An actuator's piston slides in a tube and mustn't turn with the screw that drives it. Two identical guides on opposite sides see to that; design the guide.

Heights are from the piston's axis. The piston has a flat seat at 9 mm, 12 mm long and 10.8 mm wide, closed at both ends of its length. In it are two holes of 2.5 mm H7, 6 mm apart along the stroke, with 2.25 mm of wall before they break into a cavity where another part moves. The tube is anodised aluminium. Its flat lies at 11 mm and is 9.6 mm wide, with a track along its middle 3 mm wide whose floor is at 12 mm.

The pair resists 0.3 N m at most and slides at 33 mm/s on a little grease, two cycles a minute. The piston is slid into the tube with the guides on. We need 4,000 a year.

The guide rubs on anodised aluminium, so it is acetal; and at 4,000 a year, with pegs and a rib on one small plate, it is moulded.

The plate is 11.8 x 9 and 1.9 thick, which puts its face at 10.9, 0.1 from the tube's flat. A rib 2.8 wide runs in the track with 0.1 a side and stands 0.75 high, clear of the floor. The rib takes the torque: 0.3 / (2 x 0.0113) = 13 N each, about 2 MPa on its flank. Its play lets the piston turn about half a degree each way.

Two pegs of 2.58 press into the 2.5 holes, so no screw or glue is needed. They are 2 long and stay out of the cavity. The rib's ends are pointed, and the plate's leading edges are chamfered, so it finds the track when the piston goes in.

The mould parts on the seat, which keeps flash off the sliding face.

CAD program (CadQuery, mm):

```python
"""Guide plate. Lies on z = 0, the piston's seat, 9 mm out from its axis; z points to the tube, and the length lies along y. Its face runs on a flat of the tube; its rib, in the track, guides sideways and takes the screw's torque."""

import cadquery as cq

EDGE = 0.3  # broken edge
LEAD_IN = 0.5  # how far the rib's ends stand back from the plate's
TUBE_AF = 22
TRACK_W = 3
POCKET_L = 12
POCKET_AF = 18
POCKET_PLAY = 0.2
PEG_HOLE_D, PEG_PRESS, PEG_L, PEG_PITCH = 2.5, 0.08, 2, 6
PLATE_W, RIB_H, RIB_POINT = 9, 0.75, 1
PLATE_PLAY = 0.1  # a side, on the tube's flats and in their tracks: the piston turns 0.5 degrees each way
PLATE_T = (TUBE_AF - POCKET_AF) / 2 - PLATE_PLAY

length = POCKET_L - POCKET_PLAY
rib = (
    cq.Sketch()
    .rect(TRACK_W - 2 * PLATE_PLAY, length - 2 * LEAD_IN)
    .vertices()
    .chamfer(RIB_POINT)
    .reset()
)
plate = (
    cq.Workplane("XY")
    .box(PLATE_W, length, PLATE_T, centered=(True, True, False))
    .faces(">Z")
    .edges("|X")
    .chamfer(EDGE)
    .faces(">Z")
    .workplane()
    .placeSketch(rib)
    .extrude(RIB_H)
    .faces("<Z")
    .workplane()
    .pushPoints([(0, -PEG_PITCH / 2), (0, PEG_PITCH / 2)])
    .circle((PEG_HOLE_D + PEG_PRESS) / 2)
    .extrude(PEG_L)
    .faces("<Z")
    .edges()
    .chamfer(EDGE)
)

result = plate
```
